Under a soft flap on top of a mower lie the main switch and the charging contacts. This part holds them and is screwed to the shell. Datum: the shell's flat seat; x across from the centre line, y down the slope, which falls 9 degrees.

- Seat: about 123 mm wide at its rear end, y = 57, with corners of about R30.
- Opening in the seat: 58 x 29 mm, centred on (0, 31).
- Drain groove in the shell: from y = 48 down the slope, about 14 mm wide and 10 mm deep at the flap's edge. A fingertip reaches the flap through it.
- Two 2.9 x 9.5 mm screws from below at (±42, 31), through 2.5 mm floors whose tops lie 4.5 mm under the seat.
- Flap: 62 mm wide, from y = 13.5 to 51.5, resting 2 mm above the seat. Its lip grips a 52 x 22 mm mouth round (0, 31).
- Contacts: M4 studs at (±18, 31), flanges 11 mm under the seat.
- Rocker switch between them, 19 x 13 mm cut-out.
- The charger's plug must fit one way only, and water must not stand round the contacts.
- 3,000 a year, outdoors.

Everything here hangs on a well that holds switch and contacts and drains itself. One ASA moulding does it, outdoors and without paint.

The well is 52 x 22 mm at its mouth, with 2 mm walls and floor. It is 56 x 26 mm outside and drops through the shell's opening with room to spare. Two 3 mm drains stand at its lower side, where the slope takes the water. A small rib at x = 12.5 keys the plug.

To each side the frame spreads into wings, 106 mm over both and 5 mm high. They are cored from below so that they don't sink. Each has a 6.4 mm boss that reaches down to its screw. The pilot is 7.7 mm deep for 7 mm of screw.

The flap lies in a recess between the wings. A notch 14 mm wide in the rear edge lets a fingertip under it.

CAD program (FreeCAD, mm):

```python
"""Hatch frame."""

import math
import FreeCAD as App
import Part
from FreeCAD import Vector

BOTH = (1, -1)
DRAFT, PILOT_DRAFT = 1.0, 0.6
THIN_R = 1.0
RIB_R = 0.6
SMALL_PILOT = 2.3
DRAIN_WIDTH = 13
FRAME_HALF, FRAME_FROM, FRAME_TO, FRAME_HEIGHT = 54, 14, 49, 5
FLAP_HALF = 31
FLAP_Z = 2
WELL_Y, WELL_LENGTH, WELL_WIDTH, WELL_DEPTH = 31, 52, 22, 11
WELL_KEY_X, WELL_DRAIN_D, FINGER_NOTCH = 12.5, 3, 3.5  # a rib keys the charger's plug; two holes drain the well
CONTACT_X, HATCH_SCREW_X, HATCH_BOSS_D, HATCH_BOSS_DROP = 18, 42, 6.4, 4.5


def tan(degrees):
    return math.tan(math.radians(degrees))


def pegs(points, d, z0, z1, draft=0.0):
    """Round bosses or holes: d across at z0, narrowing by the draft toward z1."""
    way, length = Vector(0, 0, 1 if z1 > z0 else -1), abs(z1 - z0)
    if draft:
        return [Part.makeCone(d / 2, d / 2 - length * tan(draft), length, Vector(x, y, z0), way) for x, y in points]
    return [Part.makeCylinder(d / 2, length, Vector(x, y, z0), way) for x, y in points]


def pilots(points, d, z0, z1):
    """Drafted holes for thread-forming screws, of size d at 5 from the mouth."""
    return pegs(points, d + 10 * tan(PILOT_DRAFT), z0, z1, PILOT_DRAFT)


def outline(points, z, radius=0.0, grow=0.0):
    """A level wire through counterclockwise corners, rounded with the radius and then offset by grow."""
    corners = [Vector(x, y, z) for x, y in points]
    if not radius:
        return Part.makePolygon(corners + corners[:1])
    up = Vector(0, 0, 1)
    arcs = []
    for before, at, after in zip(corners[-1:] + corners[:-1], corners, corners[1:] + corners[:1]):
        n1 = (at - before).normalize().cross(up)
        n2 = (after - at).normalize().cross(up)
        centre = at - (n1 + n2) * (radius / (1 + n1.dot(n2)))
        arcs.append([centre + n * (radius + grow) for n in (n1, (n1 + n2).normalize(), n2)])
    edges = []
    for arc, following in zip(arcs, arcs[1:] + arcs[:1]):
        edges += [Part.Arc(*arc).toShape(), Part.makeLine(arc[2], following[0])]
    return Part.Wire(edges)


def edges_in(shape, z):
    """The edges that lie at a height."""
    return [e for e in shape.Edges if all(abs(p.z - z) < 1e-3 for p in [e.CenterOfMass] + [v.Point for v in e.Vertexes])]


def rounded(body, z, radius):
    """A body with the edges at that height rounded."""
    return body.makeFillet(radius, edges_in(body, z))


def plate(width, length, radius, x=0.0, y=0.0, z=0.0):
    """A rectangular wire, with round corners if it has a radius."""
    w, h = width / 2, length / 2
    return outline([(x - w, y - h), (x + w, y - h), (x + w, y + h), (x - w, y + h)], z, radius)


def block(x, y, width, length, z0, z1, draft=DRAFT, radius=0.0):
    """A drafted block: width by length at z0, narrowing toward z1."""
    inset = abs(z1 - z0) * tan(draft)
    end_radius = radius - inset if radius else 0.0
    return Part.makeLoft([plate(width, length, radius, x, y, z0),
                          plate(width - 2 * inset, length - 2 * inset, end_radius, x, y, z1)], True, True)


def hatch_plan(grow, z):
    corners = [(FRAME_HALF - 12, FRAME_FROM), (FRAME_HALF, FRAME_FROM + 10), (FRAME_HALF - 6, FRAME_TO - 7), (FLAP_HALF - 3, FRAME_TO)]
    return outline(corners + [(-x, y) for x, y in corners[::-1]], z, 7, grow)


frame = Part.makeLoft([hatch_plan(0, 0), hatch_plan(-0.03, 1.5), hatch_plan(-1.2, FRAME_HEIGHT - 1.4), hatch_plan(-3, FRAME_HEIGHT)], True, True)
frame = frame.cut(rounded(block(0, WELL_Y, 2 * FLAP_HALF + 1.5, 60, FRAME_HEIGHT + 1, FLAP_Z, 3), FLAP_Z, RIB_R))

# cored from below
ceiling = FRAME_HEIGHT - 2.2
wings = Part.makeLoft([hatch_plan(-2.3, 0), hatch_plan(-3.2, ceiling)], True, True)
wings = wings.cut(block(0, WELL_Y, 2 * FLAP_HALF + 6, 60, FRAME_HEIGHT, -1, 3))
frame = frame.cut(rounded(wings, ceiling, THIN_R))

# screw bosses, with rounded roots
screws = [(s * HATCH_SCREW_X, WELL_Y) for s in BOTH]
frame = frame.fuse(pegs(screws, HATCH_BOSS_D, FRAME_HEIGHT - 2, -HATCH_BOSS_DROP, DRAFT)).removeSplitter()
roots = [e for e in edges_in(frame, ceiling)
         if math.hypot(abs(e.CenterOfMass.x) - HATCH_SCREW_X, e.CenterOfMass.y - WELL_Y) < HATCH_BOSS_D / 2]
frame = frame.makeFillet(RIB_R, roots)
frame = frame.cut(pilots(screws, SMALL_PILOT, -HATCH_BOSS_DROP, FRAME_HEIGHT - 1.8))

# the well, with a rounded root under the frame
frame = frame.fuse(rounded(block(0, WELL_Y, WELL_LENGTH + 4, WELL_WIDTH + 4, 0.5, -WELL_DEPTH - 2, 1, 5), -WELL_DEPTH - 2, THIN_R + 2)).removeSplitter()
roots = [e for e in edges_in(frame, 0)
         if abs(e.CenterOfMass.x) < WELL_LENGTH / 2 + 2 and abs(e.CenterOfMass.y - WELL_Y) < WELL_WIDTH / 2 + 2]
frame = frame.makeFillet(THIN_R, roots)
frame = frame.cut(rounded(block(0, WELL_Y, WELL_LENGTH, WELL_WIDTH, FLAP_Z, -WELL_DEPTH, 1, 3), -WELL_DEPTH, THIN_R))
frame = frame.cut(block(0, FRAME_TO, DRAIN_WIDTH + 1, 2 * FINGER_NOTCH, FLAP_Z, 0, 3, 2))  # a fingertip gets under the flap here
frame = frame.fuse(block(WELL_KEY_X, WELL_Y - WELL_WIDTH / 2 + 1, 2, 4, -WELL_DEPTH, -2)).removeSplitter()
frame = frame.cut(pegs([(s * WELL_KEY_X, WELL_Y + WELL_WIDTH / 2 - 3) for s in BOTH], WELL_DRAIN_D, -WELL_DEPTH, -WELL_DEPTH - 2, DRAFT))
frame = frame.cut(pegs([(s * CONTACT_X, WELL_Y) for s in BOTH], 4.2, -WELL_DEPTH, -WELL_DEPTH - 2))
frame = frame.cut(block(0, WELL_Y, 19.3, 13, -WELL_DEPTH, -WELL_DEPTH - 2))  # cut-out for a 19 x 13 rocker switch

result = frame
Part.show(result)
```
